This is the still half of a small robot's gripper: a jaw fixed to the hand servo's case, which the other jaw closes against. Measure from the servo's axis, z up the arm and x outward.
- Case flank at x = 11.5, 30 mm wide in y. It has two M2 threads, 5 mm deep, at z = 6 and 19.
- A lead plugs into the same flank from z = 24.5 upward.
- The moving jaw turns about the axis within an 11 mm radius, 41 mm wide.
- A 30 x 12 x 1.5 mm rubber pad is glued on at z = -30; its face must lie at x = 8.5.
- Gripping pushes the pad outward with 23 N, and with 67 N at stall.
- The hand may reach 60 mm below the axis and 30 mm outward.
- People touch it, so no sharp corners.
- Twenty a year.

The pad's push tries to peel the jaw off the flank, so the seat should reach as high as it can. It ends at z = 23.5, 1 mm below the lead's plug. Levering about that edge, 67 N at the pad pulls the lower screw with about 190 N. A screw 6 mm long through the 2 mm seat has 4 mm of thread: 190 / (π x 2 x 4) = 8 MPa in the case.

The curved, hollow shape suits PA12 powder printing, and twenty a year justify no mould. The screws enter from outside through 5 mm wells.

The jaw is 39 mm wide and narrows toward the top. Its palm is hollow from z = -2 to -24, with 2.5 mm side walls. Below that it is solid, so the pad has full backing on a flat at x = 10. The outer corners are blended with large radii, and the tip is rounded, 48 mm below the axis. That softens only the outlines: the edges where the outer face meets the sides, round the tip and across the top would stay square, and so would the gripping face's side edges below the case. People touch them, so they are rounded to 1 mm. The flat is still 37 mm wide behind the 30 mm pad. The palm's mouth, the wells' rims and the seat's side edges are broken by 0.3 mm with a scraper after printing. The seat's top edge stays square: it lies on the case, and the jaw levers about it.

CAD program (CadQuery, mm):

```python
"""Finger. The fixed jaw, screwed to the hand servo's flank."""

import cadquery as cq

WALL = 2.5  # printed shells
CLEAR_M2 = 2.3
SERVO_W = 23
FLANK_HOLES_Y = (6, 19)
HAND_W, HAND_L, GRIP_X, GRIP_Z, FINGER_SEAT = 41, 49, 8.5, -30, 2
JAW_PAD = (30, 12, 1.5)  # the two rubber pads meet when the hand is shut
FINGER_FLAT = GRIP_X + JAW_PAD[2]
JAW_END = GRIP_Z - JAW_PAD[1] / 2
FINGER_OUTLINE = [(11.5, 24), (14.5, 24), (22, -1), (27, -34), (19, -HAND_L - 3), (FINGER_FLAT, JAW_END), (FINGER_FLAT, JAW_END + JAW_PAD[1]), (13.5, -14), (11.5, -8)]

half = HAND_W / 2 - 1
finger = (
    cq.Workplane("XZ")
    .workplane(offset=-half)
    .polyline(FINGER_OUTLINE)
    .close()
    .extrude(2 * half)
)
finger = finger.edges("|Y").edges("<Z").fillet(3.5)
finger = finger.edges("|Y").edges(">X").fillet(20)
bend = cq.selectors.NearestToPointSelector((FINGER_OUTLINE[2][0], 0, FINGER_OUTLINE[2][1]))
finger = finger.edges("|Y").edges(bend).fillet(100)  # ends clear of the sides' bend, for the edge round's sake

sides = (
    cq.Workplane("YZ")
    .polyline([(-half, -HAND_L - 6), (half, -HAND_L - 6), (half, 2), (8, 23.5), (-8, 23.5), (-half, 2)])  # the sides run straight past the tip
    .close()
    .extrude(40)
    .edges("|X")
    .fillet(5)
)
finger = finger.intersect(sides)

# People touch these edges. From the sides the round runs on over the top by itself; the seat's edges are left out
finger = (
    finger.edges()
    .filter(lambda e: abs(e.Center().y) > half - 0.1 and e.Center().z < FINGER_OUTLINE[-1][1])
    .fillet(1)
)

palm = (  # hollow palm
    cq.Workplane("YZ")
    .center(0, -13)
    .rect(2 * (half - WALL), 22)
    .extrude(19)
    .edges("|X")
    .fillet(3)
)
finger = finger.cut(palm)

flank_holes = [(0, z) for z in FLANK_HOLES_Y]
screws = (
    cq.Workplane("YZ", origin=(SERVO_W / 2, 0, 0))
    .pushPoints(flank_holes)
    .circle(CLEAR_M2 / 2 + 0.1)
    .extrude(FINGER_SEAT)
)
heads = (
    cq.Workplane("YZ", origin=(SERVO_W / 2 + FINGER_SEAT, 0, 0))
    .pushPoints(flank_holes)
    .circle(2.5)
    .extrude(15)
)
result = finger.cut(screws).cut(heads)
```
